Please design the top closure of an electric furnace heater. The heater is an upright cylinder: a shell of 304 sheet, 523.4 mm outside and 520.4 mm inside, packed with ceramic fibre. The uppermost fibre block fills the shell and ends level with its rim, so it can support the closure over its whole area.

The closure keeps loose fibres out of the clean room and must stay shut for the heater's life. Heating coils below the fibre reach 1,100 °C. The shell's sides are water-cooled; its top is not. Warm air is drawn off through a duct in the machine's roof, 64 mm above the rim. All cables and thermocouples leave through the shell's side. Nothing stands on the closure, and the heater is lifted by its bottom flange. We make 150 heaters a year.

The lid has to keep fibre in for good and carries nothing but itself, 2.6 kg. That allows the simplest shape: a flat disc of 1.52 mm 304, laser cut, passivated and then welded to the shell.

Its diameter is 523.4 mm, the same as the shell's outside. The disc covers the shell's rim and the two edges lie flush, so one weld round the outside closes the joint. A flanged lid would need forming and would seal no better.

The fibre block lies directly beneath it, so it needs neither ribs nor more thickness.

It has no holes, because every lead goes out through the side. Stainless steel suits the uncooled top, where paint could burn off, and it is the shell's own metal, which makes the weld straightforward.

The model, in CadQuery:

```python
"""Heater lid."""

import cadquery as cq

SKIN = 1.52
LINING_D = 520
SHELL_BORE = LINING_D + 0.4
SHELL_D = SHELL_BORE + 2 * SKIN

d = SHELL_D
thick = SKIN

result = cq.Workplane("XY").circle(d / 2).extrude(thick)
```
